The coloured top of a small quadcopter, which users swap without tools. It also keeps the battery down. Datum: floor below the rotor centre, z up, nose −y, mm.
- Deck: flat at z 18.7. On each side, at x 11.7 to 12.6, stand a hook (opening y −16.1 to −13.9, open to the rear) and a closed eye (opening y 10.7 to 14.3). Both openings are 1.15 high.
- Battery: 20 wide, 6 high, may swell by 10%; lies from y −17.5 to 35.5. It enters from the tail, lifted 1.2 over a catch, and is pulled out by finger and thumb.
- Foam strip, 6 wide, 22 long and 6.3 high, glued inside from y 8; its lower face must hang at z 23.
- Propellers: Ø55 about (±40.1,±40.1).
- Camera housing: a barrel Ø16.9 and 13.5 wide, lying across the nose about y −38.8, z 14.8.
- Battery stop: a wall on the deck, 13 wide and 5 high, with its gussets from y −23.4 to −19.7; the canopy is lowered over it, 4.8 behind its place, and then slid forward.
- It must not come off in a crash while the battery is in.
- 100,000 a year.

Swapping without tools, yet staying on in a crash, suggests letting the battery act as the lock. The canopy slides forward: two front pegs go under the hooks, and two ramped barbs spring into the eyes. A barb must move in 1.7 mm to come out. The side walls stand 0.6 mm from the battery, so they can't move that far until it is removed.

ABS, injection moulded with 1 mm walls, is springy enough for this and takes colour well.

The roof is at z 30.3, so its underside puts the foam's lower face at z 23. Two ribs fence the foam and guide the battery. Their edge at z 26.9 clears a swollen battery lifted over the catch, which reaches 26.5.

Toward the tail the skirt is cut away up to z 24.6, which bares 12 mm of the battery's sides for the fingers.

The model, in FreeCAD:

```python
"""Canopy. Slid forward, its front pegs go under the hooks and its barbs spring into the eyes. With the battery out, a pinch of 10 N frees it."""

import FreeCAD as App
import Part
from FreeCAD import Vector
from math import asin, cos, radians, sin, sqrt, tan

BELLY = 11
DECK = 18.7
WALL = 1
RIB = 1
DRAFT = 1.5
PLAY = 0.1  # on each side, between mouldings
CANOPY_W, CANOPY_TOP, CANOPY_ROOF_W, CANOPY_SHOULDER, CANOPY_BLEND = 23.2, 30.3, 14, 26.5, 2
CANOPY_NOSE, CANOPY_CREST, CANOPY_FALL, CANOPY_TAIL_R = -31, -12, 12, 600  # side profile
CANOPY_END, CANOPY_END_W, FORK_W, FORK_L = 43.9, 11.2, 6.8, 4.5
CANOPY_TAPER, SKIRT_END, SKIRT_KNEE, SKIRT_TOP, SKIRT_BLEND = 22, 16, 23, 24.6, 8  # the open tail leaves 12 of the battery's flanks bare for finger and thumb
CANOPY_VENT_Y, CANOPY_VENT_W, CANOPY_VENT_L = (-22.3, -15), 2.5, 2.2
BROW = [(9.4, 28.1), (11.7, 27.4), (11.7, 26), (9.4, 27.8)]  # section of the scoop on each shoulder
BROW_Y, BROW_L = -6, 14
PEG_OUT = 13.4
PEG_H = 1
PEG_Y = -15
PEG_L = 1.8
BARB_Y = 12.5
BARB_L = 3.2
BARB_TIP = 0.9
TAIL_RIB_Y, TAIL_RIB_Z = (7, 31, 38), 26.9  # start, knee and end of the two ribs that guide the battery
CELL_PAD_W = 6
CELL_PAD_L = 22
CELL_PAD_Y = TAIL_RIB_Y[0] + RIB


def lean(height, draft=DRAFT):
    """What the draft takes off over a height."""
    return abs(height) * tan(radians(draft))


def outline(points, corners=(), radius=0):
    """Closed wire through the points, with the numbered corners rounded."""
    stops = []
    for i, corner in enumerate(points):
        if i in corners:
            back = (points[i - 1] - corner).normalize()
            ahead = (points[(i + 1) % len(points)] - corner).normalize()
            half = back.getAngle(ahead) / 2
            stops.append([corner + back * (radius / tan(half)),
                          corner + (back + ahead).normalize() * (radius / sin(half) - radius),
                          corner + ahead * (radius / tan(half))])
        else:
            stops.append([corner])
    edges = []
    for before, stop in zip(stops[-1:] + stops, stops):
        edges.append(Part.LineSegment(before[-1], stop[0]).toShape())
        if len(stop) == 3:
            edges.append(Part.Arc(*stop).toShape())
    return Part.Wire(edges)


NOSE_R = ((CANOPY_CREST - CANOPY_NOSE) ** 2 + (CANOPY_TOP - DECK) ** 2) / 2 / (CANOPY_TOP - DECK)


def canopy_side(x, drop):
    """The side view of the canopy at x, where it lies drop under the roof's line."""
    nose, tail, top = NOSE_R - drop, CANOPY_TAIL_R - drop, CANOPY_TOP - drop
    sweep = asin((CANOPY_END + 4 - CANOPY_FALL) / CANOPY_TAIL_R)

    def on_nose(angle):
        return Vector(x, CANOPY_CREST - nose * sin(angle), CANOPY_TOP - NOSE_R + nose * cos(angle))

    def on_tail(angle):
        return Vector(x, CANOPY_FALL + tail * sin(angle), CANOPY_TOP - CANOPY_TAIL_R + tail * cos(angle))

    start, end = on_nose(radians(70)), on_tail(sweep)
    crest, fall = Vector(x, CANOPY_CREST, top), Vector(x, CANOPY_FALL, top)
    base = Part.makePolygon([end, Vector(x, end.y, BELLY), Vector(x, start.y, BELLY), start])
    return Part.Wire([
        Part.Arc(start, on_nose(radians(35)), crest).toShape(),
        Part.LineSegment(crest, fall).toShape(),
        Part.Arc(fall, on_tail(sweep / 2), end).toShape(),
        *base.Edges,
    ])


def canopy_plan(z, inset, tapered):
    half = CANOPY_W / 2 - inset - lean(z - DECK)
    back = lean(z - DECK)
    tail = [(half, CANOPY_TAPER - back), (half - WALL - 2 * PLAY, CANOPY_TAPER - back), (CANOPY_END_W / 2 - back, CANOPY_END - back),
            (FORK_W / 2 + back, CANOPY_END - back), (FORK_W / 4 + back, CANOPY_END - FORK_L - back)]
    rim = [(half, CANOPY_NOSE - 2)] + (tail if tapered else [(half, CANOPY_END + 2)])
    points = [Vector(x, y, z) for x, y in rim] + [Vector(-x, y, z) for x, y in reversed(rim)]
    return outline(points, (2, len(points) - 3) if tapered else (), 1.4)


def canopy_body(inset=0):
    """Flat roof and bevelled shoulders that run down over the nose."""
    fall = (CANOPY_TOP - CANOPY_SHOULDER) / ((CANOPY_W - CANOPY_ROOF_W) / 2)
    roof = CANOPY_ROOF_W / 2 - inset * (sqrt(1 + fall ** 2) - 1) / fall
    edge = CANOPY_W / 2 + 0.5
    low = inset + (edge - roof) * fall
    body = Part.makeLoft([canopy_side(-edge, low), canopy_side(-roof, inset), canopy_side(roof, inset), canopy_side(edge, low)], True, True)
    body = body.makeFillet(CANOPY_BLEND - inset, [
        e for e in body.Edges
        if abs(abs(e.CenterOfMass.x) - roof) < 0.01 and e.CenterOfMass.z > DECK and e.BoundBox.YLength > 1])
    if not inset:
        for side in (1, -1):
            front = outline([Vector(side * x, BROW_Y, z) for x, z in BROW])
            rear = outline([Vector(side * x, BROW_Y + BROW_L, z - 1.2) for x, z in BROW])
            body = body.fuse(Part.makeLoft([front, rear], True, True))
    plan = Part.makeLoft([canopy_plan(DECK, inset, not inset), canopy_plan(CANOPY_TOP + 1, inset, not inset)], True, True)
    return body.common(plan).removeSplitter()


def skirt_cut():
    points = [(SKIRT_END, DECK), (CANOPY_END + 2, DECK), (CANOPY_END + 2, SKIRT_TOP), (SKIRT_KNEE, SKIRT_TOP)]
    cut = outline([Vector(-CANOPY_W, y, z) for y, z in points], (3,), SKIRT_BLEND)
    return Part.Face(cut).extrude(Vector(2 * CANOPY_W, 0, 0))


root, foot = CANOPY_W / 2 - WALL, CANOPY_W / 2 + PLAY
barb = Part.Face(outline([
    Vector(root, BARB_Y - BARB_L / 2, DECK),
    Vector(foot, BARB_Y - BARB_L / 2, DECK),
    Vector(PEG_OUT, BARB_Y + BARB_L / 2 - BARB_TIP, DECK),
    Vector(PEG_OUT, BARB_Y + BARB_L / 2, DECK),
    Vector(root, BARB_Y + BARB_L / 2, DECK),
])).extrude(Vector(0, 0, PEG_H))
peg = Part.Face(outline([
    Vector(root, PEG_Y - PEG_L / 2, DECK),
    Vector(root, PEG_Y - PEG_L / 2, DECK + PEG_H - 0.3),  # lead-in
    Vector(root, PEG_Y - PEG_L / 2 + 0.3, DECK + PEG_H),
    Vector(root, PEG_Y + PEG_L / 2, DECK + PEG_H),
    Vector(root, PEG_Y + PEG_L / 2, DECK),
])).extrude(Vector(PEG_OUT - root, 0, 0))
catches = [barb, peg] + [s.mirror(Vector(0, 0, 0), Vector(1, 0, 0)) for s in (barb, peg)]
canopy = canopy_body().multiFuse(catches).removeSplitter()
canopy = canopy.cut(canopy_body(WALL))

# ribs that stiffen the tail, guide the battery in and fence its pad
start, knee, end = TAIL_RIB_Y
rib_side = [(start, CANOPY_TOP), (start, TAIL_RIB_Z), (knee, TAIL_RIB_Z), (end + WALL, CANOPY_TOP - WALL), (end + WALL, CANOPY_TOP)]
ribs = Part.Face(outline([Vector(-CELL_PAD_W / 2 - RIB, y, z) for y, z in rib_side])).extrude(Vector(CELL_PAD_W + 2 * RIB, 0, 0))
ribs = ribs.cut(Part.makeBox(CELL_PAD_W, CANOPY_END, CANOPY_TOP, Vector(-CELL_PAD_W / 2, CELL_PAD_Y, 0)))
ribs = ribs.fuse(Part.makeBox(CELL_PAD_W, RIB, CANOPY_TOP - TAIL_RIB_Z, Vector(-CELL_PAD_W / 2, CELL_PAD_Y + CELL_PAD_L, TAIL_RIB_Z))).removeSplitter()
ribs = ribs.common(canopy_body(WALL / 2))
canopy = canopy.fuse(ribs).removeSplitter()

canopy = canopy.cut(skirt_cut())
for y in CANOPY_VENT_Y:
    canopy = canopy.cut(Part.makeBox(CANOPY_VENT_W, CANOPY_VENT_L, CANOPY_TOP - DECK, Vector(-CANOPY_VENT_W / 2, y - CANOPY_VENT_L / 2, DECK)))

result = canopy.removeSplitter()
Part.show(result)
```
